Two of a small quadcopter's four rotors turn clockwise, seen from above. Each is driven directly by a small motor. Datum: the rotor plane on the motor's axis, z up.

- Shaft: plain round steel, 1.0 mm, ending at z -1.0. The motor pod's top lies at z -5.
- Lift: 0.17 N in hover at about 17,400 rpm for no more than 1.0 N mm; 0.3 N at most, at up to 23,000 rpm.
- Room: a disc of 75 mm, which keeps 4 mm from the hump of the body.
- It strikes walls and furniture often, and must bend before it breaks.
- The user replaces it by hand, without tools.
- Needed: 200,000 a year.

Hover power falls as the disc grows, so I use most of the room: two blades, 68 mm across. The pitch angle drops from 23° near the hub to 9° at the tip, because the tip moves faster through the same inflow. The chord is widest, 6.6 mm, at a third of the radius and 2.2 mm at the tip, where drag costs most torque.

PA6 bends in a collision and flows into thin sections. The blade thins from 0.9 mm near the hub to 0.4 mm at the tip, with a trailing edge of 0.22 mm. At 23,000 rpm one blade of 0.11 g pulls with about 10 N, only 2 to 3 MPa at its root.

The shaft has no flat, so friction must drive. The bore has three flats, 0.85 mm across, which the 1.0 mm shaft spreads over about 3 mm of length, with relief between them so the hub doesn't split. The bore's floor sets the height and leaves 0.6 mm above the pod.

The anticlockwise propeller looks much the same and fits the same shaft, but on this motor it would push its corner down and flip the craft at take-off. So both blades bear a raised "CW" on top, beside the hub, 2 mm high and 0.2 mm proud. I ask the other propeller's designer for a "CCW" of the same height, and the user's leaflet must show which goes where.

The model, in CadQuery:

```python
"""Propeller CW."""

import math
import cadquery as cq

WALL = 1.0
SIDES = (1, -1)
ROTOR_Z = 33
POD_TOP = 28
SHAFT_D = 1.0
SHAFT_OUT = 5
MOTOR_Z = POD_TOP - WALL
SHAFT_CRUSH, SHAFT_RELIEF = 0.15, 0.15  # on the diameter: tight on three flats, clear between them
BLADE = [(1.5, 4.2, 26, 1.0), (5, 5.6, 23, 0.9), (11, 6.6, 18.5, 0.75), (18, 6.4, 14.5, 0.65), (24, 5.3, 12, 0.6), (30, 3.6, 10, 0.55), (34, 2.2, 9, 0.4)]
AEROFOIL = [(-1, 0), (-0.75, 0.85), (-0.35, 1), (0.2, 1), (0.7, 0.96), (0.93, 0.62)]
BLADE_EDGE, BLADE_CAMBER, BLADE_RISE = 0.22, 0.05, 0.7  # edge and outer blade are as thin as nylon fills
HUB_D, HUB_BAND, HUB_TOP, HUB_NECK_D, HUB_FOOT = 5.6, 1.1, 2.9, 3.4, -4.4
MARK_X, MARK_STROKE, MARK_LIFT = (4.6, 7.2), 0.4, 0.22  # middles of the two letters; so lifted, they stand 0.2 proud of the sloping blade
LETTER_W = [(-1.3, 1), (-0.75, -1), (-0.35, -1), (0, 0.27), (0.35, -1), (0.75, -1), (1.3, 1),
            (0.9, 1), (0.55, -0.27), (0.2, 1), (-0.2, 1), (-0.55, -0.27), (-0.9, 1)]


def polar(radius, angle):
    return radius * math.cos(math.radians(angle)), radius * math.sin(math.radians(angle))


def blade_rise(radius):
    return BLADE_RISE * (radius / BLADE[-1][0]) ** 2


def camber_point(radius, chord, pitch, share, hand):
    """A point of a blade section's mean line, as y and z: share is -1 at the trailing and 1 at the leading edge."""
    y, z = polar(share * chord / 2, pitch)
    return hand * y, z + BLADE_CAMBER * chord * (1 - share**2) + blade_rise(radius)


hand = -1

sections = []
for radius, chord, pitch, thickness in BLADE:
    line = [(camber_point(radius, chord, pitch, share, hand), max(thickness * full, BLADE_EDGE * (share < 0))) for share, full in AEROFOIL]
    back, face = ([(y, z + way * t / 2) for (y, z), t in line] for way in SIDES)
    section = (
        cq.Workplane("YZ", origin=(radius, 0, 0))
        .spline([*back, camber_point(radius, chord, pitch, 1, hand), *face[::-1]])
        .close()
    )
    sections.append(section.val())
blade = cq.Workplane(obj=cq.Solid.makeLoft(sections))

# "CW", read from above; it follows the blade's top
letter_c = (
    cq.Workplane(origin=(MARK_X[0], 0, 0))
    .circle(1)
    .circle(1 - MARK_STROKE)
    .extrude(3, both=True)
    .cut(cq.Workplane().box(1, 1, 6).translate((MARK_X[0] + 0.7, 0, 0)))
)
letter_w = cq.Workplane(origin=(MARK_X[1], 0, 0)).polyline(LETTER_W).close().extrude(3, both=True)
mark = letter_c.union(letter_w).intersect(blade.translate((0, 0, MARK_LIFT)))

r, neck = HUB_D / 2, (HUB_NECK_D / 2 + 0.05, HUB_FOOT + 1.2)
propeller = (
    cq.Workplane("XZ")
    .moveTo(0, HUB_FOOT)
    .lineTo(HUB_NECK_D / 2, HUB_FOOT)
    .lineTo(*neck)
    .bezier([neck, (r - 1, -HUB_BAND - 1.2), (r, -HUB_BAND - 1), (r, -HUB_BAND)])
    .lineTo(r, HUB_BAND)
    .bezier([(r, HUB_BAND), (r, HUB_BAND + 1), (1.4, HUB_TOP), (0, HUB_TOP)])
    .close()
    .revolve(360, (0, 0), (0, 1))
)
for angle in (0, 180):
    propeller = propeller.union(blade.rotate((0, 0, 0), (0, 0, 1), angle))
    propeller = propeller.union(mark.rotate((0, 0, 0), (0, 0, 1), angle))

# bore with three flats and a lead-in; its floor sets the height
bore_depth = MOTOR_Z + SHAFT_OUT - ROTOR_Z - HUB_FOOT
flats = (
    cq.Workplane(origin=(0, 0, HUB_FOOT))
    .polygon(3, 2 * (SHAFT_D - SHAFT_CRUSH))  # a triangle's corners lie twice as far out as its flats
    .extrude(bore_depth)
)
bore = (
    cq.Workplane(origin=(0, 0, HUB_FOOT))
    .circle((SHAFT_D + SHAFT_RELIEF) / 2)
    .extrude(bore_depth)
    .intersect(flats)
)
lead_in = cq.Workplane(obj=cq.Solid.makeCone(SHAFT_D / 2 + 0.25, 0.25, 0.5, pnt=cq.Vector(0, 0, HUB_FOOT)))
propeller = propeller.cut(bore).cut(lead_in)

result = propeller
```
